The left rail of a reclining deck chair's back frame runs from the front foot to the head. Measured up its centreline from the main pivot, a prop pivots at 430 mm. Round-ended cross-rail tenons, 15.9 mm thick and 19.5 long, enter the inner face at -335 (21.9 wide along the rail), 824.5 and 861.5 (both 27.9). A 5 mm peg from the rear edge crosses each, 8 mm from that face. Both pivots are 10 mm sleeves with 20 x 2 mm heads, which must lie below the surface. The rail turns on the main one, whose head is outside; it fits the prop's closely, with the screw's head inside. Neighbours leave 24.8 mm for its thickness, and a bar passes 939 mm above the main pivot. The rail leans 37 to 52.5 degrees from the ground, with the main pivot 236 to 307 mm up. The foot takes 600 N. It stands outdoors in all weathers; 5,000 are made yearly.

The foot's load bends the rail most at the main pivot, where a hole already weakens it. At the flattest lean, 600 N x 0.80 x 370 mm is 177,600 Nmm. In a 24 x 36 mm section with the hole, recess and rounded edges taken off, that gives about 38 MPa. Straight-grained teak breaks at about 97 and stands the weather, so I keep the rail straight and this slender.

It is planed stock, CNC-routed to 1,295 mm. The arched ends have R6 corners, one of which is the heel it stands on. The main pivot hole is 10.5 mm, to turn freely, with its recess outside. The prop's is 10.1, a close fit, with its recess inside. Both recesses are 21 mm wide and 2.5 deep. The mortises are 20 mm deep, with 4 mm of wood behind and 10 on either side. The upper two keep 9 mm between them. Long edges are R4.

The model, in OpenSCAD:

```openscad
// Back rail left.

$fn = 96;

THICK = 24; // of all side rails
GAP = 2; // between neighbouring frames
BACK_DEPTH = 36;
BACK_FOOT = -380;
BACK_TOP = 915;
PROP_PIVOT = 430; // up the back rail
ARCH = 0.7; // radius of an arched end, as a share of the rail's depth
CORNER_R = 6;
EDGE_R = 4;
NARROW = 26;
WIDE = 32;
FOOT_RAIL_AT = -335;
SLOT = 5; // between the paired rails that take the sling
TOP_SLOT_AT = 843;
BESIDE_SLOT = (SLOT + WIDE) / 2;
SLING_RAIL_AT = TOP_SLOT_AT - BESIDE_SLOT;
HEAD_RAIL_AT = TOP_SLOT_AT + BESIDE_SLOT;
MORTISE_WIDTH = 16;
MORTISE_DEPTH = 20;
SHOULDER = 2;
PEG_HOLE = 5.1;
PEG_AT = 8; // from the shoulder
PEG_PAST = 13; // beyond the middle of the side rail
PEG_ROOM = 1; // under its tip
SLEEVE_LENGTH = 45;
SNUG_HOLE = 10.1; // in the inner rail
RUNNING_HOLE = 10.5; // in the outer one that turns on the sleeve
RECESS_D = 21;
RECESS_DEPTH = (2 * THICK + GAP - SLEEVE_LENGTH) / 2;
JOINTS = [[FOOT_RAIL_AT, NARROW], [SLING_RAIL_AT, WIDE], [HEAD_RAIL_AT, WIDE]];
eps = 0.01;

function peg_length(depth) = depth / 2 + PEG_PAST;

// Side view of a side rail with arched ends.
module side_outline(start, end, depth) {
    radius = ARCH * depth;
    intersection() {
        hull()
            for (x = [start + radius, end - radius])
                translate([x, 0]) circle(r = radius, $fn = 192);
        translate([start, -depth / 2]) square([end - start, depth]);
    }
}

// Side rail with rounded corners and edges, from z = -THICK to z = 0.
module side_rail(start, end, depth) {
    translate([0, 0, -THICK / 2])
        hull()
            for (a = [0 : 360 / $fn : 90])
                linear_extrude(height = THICK - 2 * EDGE_R * (1 - sin(a)), center = true)
                    offset(r = CORNER_R - EDGE_R * (1 - cos(a)))
                        offset(delta = -CORNER_R)
                            side_outline(start, end, depth);
}

module mortise(width) {
    length = width - 2 * SHOULDER;
    translate([0, 0, -MORTISE_DEPTH])
        linear_extrude(height = MORTISE_DEPTH + eps)
            hull()
                for (side = [-1, 1])
                    translate([side * (length - MORTISE_WIDTH) / 2, 0])
                        circle(d = MORTISE_WIDTH);
}

module peg_hole() {
    translate([0, -BACK_DEPTH / 2 - eps, -PEG_AT])
        rotate([-90, 0, 0])
            cylinder(d = PEG_HOLE, h = peg_length(BACK_DEPTH) + PEG_ROOM + eps);
}

// Through hole, with its recess in the face on z = 0.
module recessed_hole(d) {
    translate([0, 0, -THICK - eps]) cylinder(d = d, h = THICK + 2 * eps);
    translate([0, 0, -RECESS_DEPTH]) cylinder(d = RECESS_D, h = RECESS_DEPTH + eps);
}

// The inner face lies on z = 0, the outer face on z = -THICK
difference() {
    side_rail(BACK_FOOT, BACK_TOP, BACK_DEPTH);

    for (joint = JOINTS)
        translate([joint[0], 0, 0]) {
            mortise(joint[1]);
            peg_hole();
        }

    translate([PROP_PIVOT, 0, 0]) recessed_hole(SNUG_HOLE);

    translate([0, 0, -THICK]) mirror([0, 0, 1]) recessed_hole(RUNNING_HOLE);
}
```
